Under the goods door of a model van, 1:80, runs the rail on which the full-size door would slide open, away from the guard's end. Seen from outside the guard is on the left; positions count from the door's middle, and heights from the lower edge of the sill's top bar, a strip 1.4 mm high that carries the rail. The door is fixed. Its 16 mm wide frame stands with its foot 1.0 mm up, and its back and front are 1.0 and 1.5 mm out from the sill's face. Rollers of 1.2 mm diameter rest at the same height and reach 9.3 mm to each side. The body ends 30 mm to the right. Fingers will brush the rail when the van is lifted, and 150 are made a year.

The rail has to reach under the door frame and meet its front face, which is 1.5 mm out from the sill. Card of 1.5 mm does that in one layer: the frame's foot sits on the outer 0.5 mm and the faces come flush. The laser engraves the bolts and cuts the outline.

It is 1.0 mm high, so its top carries frame and rollers, and it stays within the sill's 1.4 mm strip for glue. On the left it ends 9.4 mm out, just past the roller. On the right it runs to 22.8 mm, which shows 12.5 mm of run between the roller and the door stop.

That stop is a block 1.0 mm wide and 0.6 mm high, level with the rollers' centres. It is cut in one with the rail, as a loose piece that size would get lost. Four dimples at 7.8 mm pitch stand for bolt heads. Until it is glued on, the 32.2 mm strip is slender and easily bent.

CAD program (OpenSCAD, mm):

```openscad
// Near lower rail, drawn flat with the bolts up.
//
// X counts from the door's middle. Y is the height over the table the van
// stands on: the lower edge of the sill's top bar is at 13.4.

$fn = 96;

thick = 1.5;
bolt_d = 0.4;
sill_z = 13.4;
door_z = 14.4;
roller_d = 1.2;
roller_z = door_z + roller_d / 2;
lower_rail = [-9.4, 22.8];
rail_bolt_x = -5.6;
rail_bolt_pitch = 7.8;
door_stop = 1;

eps = 0.01;

bolts = [for (i = [0:3]) [rail_bolt_x + i * rail_bolt_pitch, (sill_z + door_z) / 2]];

module dimples() {
    depth = min(thick / 4, 0.3);
    for (p = bolts)
        translate([p[0], p[1], thick - depth])
            cylinder(d = bolt_d, h = depth + eps);
}

module rail() {
    difference() {
        linear_extrude(thick)
            polygon([
                [lower_rail[0], sill_z],
                [lower_rail[1], sill_z],
                [lower_rail[1], roller_z],
                [lower_rail[1] - door_stop, roller_z],
                [lower_rail[1] - door_stop, door_z],
                [lower_rail[0], door_z],
            ]);
        dimples();
    }
}

rail();
```
